On top of a small toy motorcycle's steering head sits a fixed handlebar. It is there for looks, but it is also the toy's highest point and meets the floor when the toy lands upside down.

Datum: the stem axis at the head's flat top face; x forward, z up.

- The head has a round hole, 3.6 mm in diameter and 3 mm deep, on the datum axis. A flat across it lies 1.4 mm ahead of the axis.
- A 1.4 mm tapping screw comes up through the hole and ends 1 mm above the face.
- The bar must not turn in the head.
- One grip's end may carry the whole toy: 1.5 N, straight up or down.
- Children handle it, so no end may be sharp.
- It should show grips, levers and fork tops at toy scale.
- The line needs 100,000 a year.

All the detail can come from one ABS moulding if the parting follows the axes of the bars and levers. Each round section is then split at its widest line, and no slide is needed. But three collar faces on each bar, 4, 5 and 10.5 mm from the fork top's axis, would undercut the mould if they stood square to the drooping bar, most of all beside the bar's widest line: by 0.13 mm at the first two and 0.17 mm at the third. So each slopes over 0.2 mm of the bar's length, and the collar narrows outward like the grip's other steps. That leaves 0.04 mm at most, which the ABS gives as the mould opens.

A 3.5 mm peg with a flat fits the head's hole and stops the bar turning. Its 1.1 mm pilot hole runs 1.6 mm above the face, past the screw's tip.

A yoke 2.7 mm thick joins the stem to two fork tops, 16.4 mm apart. From these the bars sweep back 40° and droop 6.5°, which gives about 55 mm over the levers. The thinnest part of a bar beside its fork top is 2.8 mm across. With 1.5 N at the grip's end, 18.3 mm away, the stress is 27 N mm / 2.16 mm³ = 13 MPa, well below ABS's strength of about 40 MPa. The levers end in balls about 3 mm across, so they have no points.

The part in CadQuery (millimetres):

```python
"""Handlebar. The datum, the stem axis at the head's top face, lies at x 27.5, y 0, z 102.3; x is forward and z up."""

from math import radians, tan
import cadquery as cq

GAP = 0.1  # the peg's play in the head's hole, on the diameter
LEAD = 0.3  # lead-in chamfers
SMALL_PILOT = 1.1
HEAD_CAP = (102.3, 23, 34.6, 8.6, 3, 5)
STEM_X, STEM_PEG, STEM_FLAT, STEM_DEEP = 27.5, 3.6, 1.4, 3
YOKE_Z0, YOKE_Z1, FORK_X, FORK_Y, FORK_R, FORK_Z = 104.6, 107.5, 30.6, 8.2, 2.7, 109.7
BAR_SWEEP, BAR_DROOP, BAR_LONG, LEVER_OUT, LEVER_DROP = 40, 6.5, 21, 5.8, 3.1
BAR_Z = YOKE_Z0 + 0.2


def turned(x, y, profile):
    """A solid of revolution about the upright axis through (x, y) from (radius, z) corners."""
    return cq.Workplane("XZ", origin=(x, y, 0)).polyline(profile).close().revolve(360, (0, 0, 0), (0, 1, 0))


def bar_frame(droop=BAR_DROOP):
    """The left handlebar: x along it, y backward."""
    return (
        cq.Location((FORK_X, FORK_Y, BAR_Z))
        * cq.Location((0, 0, 0), (0, 0, 1), 90 + BAR_SWEEP)
        * cq.Location((0, 0, 0), (0, 1, 0), droop)
    )


# Every collar's faces slope, so that the drooping bar leaves the mould.
grip_profile = [  # (x, radius)
    (1, 0), (1, 1.4), (3.8, 1.4), (4, 1.8), (5, 1.8), (5.2, 1.4), (5.8, 1.4), (6.2, 2.3), (9.6, 2.3), (10, 1.5),
    (10.3, 1.5), (10.5, 2.1), (11.5, 2.1), (11.7, 1.55), (15, 1.65), (18.4, 1.5), (18.6, 1.85), (19.8, 1.85),
    (BAR_LONG, 1), (BAR_LONG, 0),
]
grip = cq.Workplane(cq.Plane(bar_frame())).polyline(grip_profile).close().revolve(360, (0, 0, 0), (1, 0, 0))

lever = (
    cq.Workplane(cq.Plane(bar_frame() * cq.Location((0, -LEVER_OUT, -LEVER_DROP))))
    .moveTo(4, 0)
    .lineTo(4, 1.2)
    .lineTo(8, 1.2)
    .lineTo(9.5, 0.8)
    .lineTo(17.6, 0.7)
    .threePointArc((18.9, 1.45), (20.3, 0))
    .close()
    .revolve(360, (0, 0, 0), (1, 0, 0))
)

bracket = (
    cq.Workplane("YZ", origin=(2, 0, 0))
    .polyline([
        (0, 0.6),
        (-2.6, 0.6),
        (-LEVER_OUT - 0.2, 1.6 - LEVER_DROP),
        (-LEVER_OUT - 0.2, -0.6 - LEVER_DROP),
        (-3.2, -0.6 - LEVER_DROP),
        (0, -0.9),
    ])
    .close()
    .extrude(8)
)
bracket_sides = cq.Workplane(cq.Plane(bar_frame(0) * cq.Location((4.2, -10, -8)))).box(3, 15, 10, centered=False)
bracket = cq.Workplane(obj=bracket.val().moved(bar_frame())).intersect(bracket_sides)

left = grip.union(lever).union(bracket)
bar = left.union(left.mirror("XZ"))

yoke = (
    cq.Workplane("XY", origin=(0, 0, YOKE_Z0))
    .polyline([
        (STEM_X + 2.6, 0),
        (FORK_X + 2.3, FORK_Y),
        (FORK_X - 2.3, FORK_Y + 0.4),
        (STEM_X - 2.6, 0),
        (FORK_X - 2.3, -FORK_Y - 0.4),
        (FORK_X + 2.3, -FORK_Y),
    ])
    .close()
    .extrude(YOKE_Z1 - YOKE_Z0 - 0.2)
)
bar = bar.union(yoke)

fork_profile = [
    (0, 102.5), (FORK_R - 0.3, 102.5), (FORK_R, BAR_Z), (FORK_R - 0.05, YOKE_Z1),
    (2.35, YOKE_Z1), (2.3, FORK_Z - LEAD), (2, FORK_Z), (0, FORK_Z),
]
hole_end = YOKE_Z0 + 1
hole_profile = [
    (0, FORK_Z), (1.25, FORK_Z), (1.25 - (FORK_Z - hole_end) * tan(radians(2)), hole_end), (0, hole_end),
]
for side in (1, -1):
    bar = bar.union(turned(FORK_X, side * FORK_Y, fork_profile))
    bar = bar.cut(turned(FORK_X, side * FORK_Y, hole_profile))

top = HEAD_CAP[0]
bar = bar.union(turned(STEM_X, 0, [
    (0, top), (2.3, top), (2.5, YOKE_Z0 - 0.5), (3.6, YOKE_Z0 - 0.5),
    (3.6, BAR_Z), (3.5, YOKE_Z1 + 0.6), (0, YOKE_Z1 + 0.6),
]))
pockets = cq.Sketch().circle(2.6).rect(6, 0.9, mode="s").rect(0.9, 6, mode="s")
bar = bar.cut(cq.Workplane("XY", origin=(STEM_X, 0, YOKE_Z1 + 0.6)).placeSketch(pockets).extrude(-1.5))

# keyed peg
peg_r, peg_tip = (STEM_PEG - GAP) / 2, top - STEM_DEEP
peg = turned(STEM_X, 0, [(0, top), (peg_r, top), (peg_r, peg_tip + LEAD), (peg_r - LEAD, peg_tip), (0, peg_tip)])
flat = cq.Workplane("XY", origin=(STEM_X + STEM_FLAT - GAP / 2, 0, 90)).box(
    10, 10, top - 90, centered=(False, True, False)
)
bar = bar.union(peg.cut(flat))

# A cored hole with a lead-in at its mouth.
pilot_r = SMALL_PILOT / 2
bar = bar.cut(turned(STEM_X, 0, [
    (0, peg_tip), (pilot_r + 0.15, peg_tip), (pilot_r, peg_tip + 0.15), (pilot_r, top + 1.6), (0, top + 1.6),
]))

result = bar
```
